A wafer sorter's electrics are wired on one panel on the bench, then lowered into the welded cabinet frame. Positions are (x from the middle, height from the floor), seen from the front.
- It lies against the back rails, between posts 878 apart; M5 screws at x 0 and ±360, heights 120 and 740.
- Tubes 25 wide, from 100 to 140 high, run forward at x ±220.
- The frame's earth screw needs bare rail at (-315, 740).
- Reached from behind: snap-in inlet 27.5 x 20 (-345, 602), isolator 22.5 (-290, 602), vacuum 12.5 (-290, 197), snap-in network socket 15 x 19.5 (180, 190), four M16 glands (220 to 310, 190). Snap barbs grip 2 mm.
- In front: 520 mm switchgear rails centred at (20, 602) and (-105, 382), M4 at 0 and ±245; manifold, M4 (8, 196) and (112, 196); light ducts, mains cover and circuit board.
- Load 10 kg. All metal is earthed.
- 20 a year.

Nearly everything here is a hole in a flat panel, so it is laser-cut from one sheet, 840 x 644 x 2. The snap-in sockets set the 2 mm. Galvanised steel stays unpainted, because its bare zinc earths the metal that is screwed to it.

The plate comes down from above into a finished frame. Its width leaves 19 each side between the posts. The two notches for the tubes are open at the bottom, so that it can drop over them. Another notch in the top edge bares the rail, and the frame's earth screw bites there directly.

In 2 mm an M4 has under three turns of thread. That will do for ducts, mains cover and board, whose holes are simply tapped. The switchgear rails and the manifold carry more, and get 6 mm holes for rivet nuts.

The plate weighs 8.5 kg (840 x 644 x 2 mm of steel). With 10 kg of gear, each of the six M5 screws carries about 30 N.

CAD program (build123d, mm):

```python
"""Electrics plate, lying on its back: y is the height above the floor, and z = 0 is the front face."""

from build123d import *

CLEAR = {2: 2.4, 2.5: 2.9, 3: 3.4, 4: 4.5, 5: 5.5, 6: 6.6, 8: 9, 12: 12.5}
CLIP_T = 1
CLIP_REACH = 4.5
RIVET_NUT = {4: (6, 8.5), 5: (7, 11), 6: (9, 13)}
BUTTON_HOLE = 22.5  # IEC 60947-5-1 panel hole


def grid(us, vs):
    return [(u, v) for u in us for v in vs]


def both(size, about=0):
    return about - size, about + size


DECK_Z, DECK_T = 780, 20  # height above the floor
TUBE_W = 25
TUBE_H = 40
FRAME_Z = 100
FRAME_TOP = DECK_Z - DECK_T
LOW_RAIL_Z, TOP_RAIL_Z = FRAME_Z + TUBE_H / 2, FRAME_TOP - TUBE_H / 2
BEARER_X = 220
PANEL_SCREWS = (-360, 0, 360)
PLATE_W, PLATE_T = 840, 2
DUCT_ZS = (272, 492, 712)
DUCT_W = 40
RISER_X = (PLATE_W - DUCT_W) // 2
CONTROL_Z = (DUCT_ZS[0] + DUCT_ZS[1]) / 2
POWER_Z = (DUCT_ZS[1] + DUCT_ZS[2]) / 2
DIN_RAILS = ((20, POWER_Z), (-105, CONTROL_Z))
DIN_SCREWS = grid((-245, 0, 245), (0,))
IO_BOARD = (160, 120)
IO_AT = (270, CONTROL_Z)
MANIFOLD_AT = (60, 185)
MANIFOLD_SCREWS = grid(both(52), (11,))
INLET_AT = (-345, POWER_Z)
ISOLATOR_AT = (-290, POWER_Z)
HOST_AT = (180, 190)
BULKHEAD_AT = (-290, 197)
GLANDS, GLAND_M = grid((220, 250, 280, 310), (190,)), 16
INLET, HOST_SOCKET = (27.5, 20), (15, 19.5)  # IEC 60320 C14 and RJ45 cut-outs
EARTH_STUDS = grid((-340, -300), both(54, POWER_Z))
FRAME_EARTH = (-315, TOP_RAIL_Z)
SCREEN_CLIP_AT, PLATE_MOUNTS, POWER_CABLE_D = (-140, 218), [(-180, 218)], 11
MAINS_COVER_XS = (-363, -258)
MAINS_COVER_SCREWS = grid((MAINS_COVER_XS[0] - 10, MAINS_COVER_XS[1] + 10), both(50, POWER_Z))
ADD, CUT = Mode.ADD, Mode.SUBTRACT
WAYS = {"+X": (1, 0, 0), "-X": (-1, 0, 0), "+Y": (0, 1, 0), "-Y": (0, -1, 0), "+Z": (0, 0, 1), "-Z": (0, 0, -1)}


def plane(axis, level):
    """The sketch plane across an axis: (x, y) across Z, (x, z) across Y, (y, z) across X."""
    return {"X": Plane.YZ.offset(level), "Y": Plane.XZ.offset(-level), "Z": Plane.XY.offset(level)}[axis]


def spot(point, level, axis):
    u, v = point
    return {"X": (level, u, v), "Y": (u, level, v), "Z": (u, v, level)}[axis]


def shifted(points, by):
    return [(u + by[0], v + by[1]) for u, v in points]


def pad(sketch, a, b, axis="Z", mode=ADD):
    extrude(plane(axis, min(a, b)) * sketch, abs(b - a), dir=WAYS["+" + axis], mode=mode)


def blocks(points, w, h, a, b, axis="Z", r=0, mode=ADD):
    with BuildSketch() as sketch, Locations(*points):
        RectangleRounded(w, h, r) if r else Rectangle(w, h)
    pad(sketch.sketch, a, b, axis, mode)


def block(x0, x1, y0, y1, z0, z1, r=0, mode=ADD):
    blocks([((x0 + x1) / 2, (y0 + y1) / 2)], abs(x1 - x0), abs(y1 - y0), z0, z1, r=r, mode=mode)


def rounds(points, d, a, b, axis="Z", mode=ADD):
    with Locations(*on(points, (a + b) / 2, "+" + axis)):
        Cylinder(d / 2, abs(b - a), mode=mode)


def holes(points, d, a, b, axis="Z"):
    rounds(points, d, a, b, axis, CUT)


def on(points, level, way="+Z"):
    """Places at points of a face, with their z along way."""
    turn = Plane((0, 0, 0), x_dir=WAYS["+Y" if way[1] == "X" else "+X"], z_dir=WAYS[way]).location
    return [Pos(*spot(p, level, way[1])) * turn for p in points]


def facing(at, along, way):
    return Plane(at, x_dir=WAYS[along], z_dir=WAYS[way]).location


def plan(places, axis="Z"):
    """Where places lie on the sketch plane across an axis."""
    return [tuple(c for name, c in zip("XYZ", place.position) if name != axis) for place in places]


def within(frames, places):
    """Each of places in each of frames."""
    return [frame * place for frame in (frames if isinstance(frames, list) else [frames]) for place in (places if isinstance(places, list) else [places])]


def clip_eye(d):
    return d / 2 + CLIP_REACH, d / 2 + CLIP_T


def clip_at(d, at, along, face):
    """The place of a clip whose bundle passes the point at, over a face that looks the way given."""
    return facing(at, along, face) * Pos(0, *(-c for c in clip_eye(d)))


def board_holes(size):
    return grid(both(size[0] / 2 - 5), both(size[1] / 2 - 5))


DUCTS = on(grid((0,), DUCT_ZS), 0)
DUCT_SCREWS, RISER_SCREWS = grid((-300, 0, 300), (0,)), grid((-160, -60, 60, 160), (0,))
DIN_BOLTS, PLATE_BOLTS = [p for at in DIN_RAILS for p in shifted(DIN_SCREWS, at)], grid(PANEL_SCREWS, (LOW_RAIL_Z, TOP_RAIL_Z))
PLATE_NUTS = DIN_BOLTS + shifted(MANIFOLD_SCREWS, MANIFOLD_AT)
DUCT_BOLTS, RISER_MOUNTS = plan(within(DUCTS, on(DUCT_SCREWS, 0))), grid(both(RISER_X), [DUCT_ZS[1] + z for z, _ in RISER_SCREWS])
SCREEN_CLIP = clip_at(POWER_CABLE_D, (*SCREEN_CLIP_AT, clip_eye(POWER_CABLE_D)[1]), "+Y", "+Z")

t = PLATE_T
with BuildPart() as piece:
    block(*both(PLATE_W / 2), LOW_RAIL_Z - 12, TOP_RAIL_Z + 12, -t, 0, r=3)
    blocks(grid(both(BEARER_X), (LOW_RAIL_Z,)), TUBE_W + 12, TUBE_H + 8, -t, 0, r=3, mode=CUT)
    blocks(shifted([FRAME_EARTH], (10, 8)), 44, 32, -t, 0, r=3, mode=CUT)
    holes(PLATE_BOLTS + EARTH_STUDS, CLEAR[5], -t, 0)
    holes(PLATE_NUTS, RIVET_NUT[4][0], -t, 0)
    holes(DUCT_BOLTS + MAINS_COVER_SCREWS, 4, -t, 0)  # tapped, as are the next: these hold only ducts, cover, ties and the board
    holes(shifted(board_holes(IO_BOARD), IO_AT) + PLATE_MOUNTS + RISER_MOUNTS + plan([SCREEN_CLIP]), 3, -t, 0)
    holes([ISOLATOR_AT], BUTTON_HOLE, -t, 0)
    holes([BULKHEAD_AT], CLEAR[12], -t, 0)
    holes(GLANDS, GLAND_M + 0.5, -t, 0)
    blocks([INLET_AT], *INLET, -t, 0, mode=CUT)
    blocks([HOST_AT], *HOST_SOCKET, -t, 0, mode=CUT)

result = piece.part
```
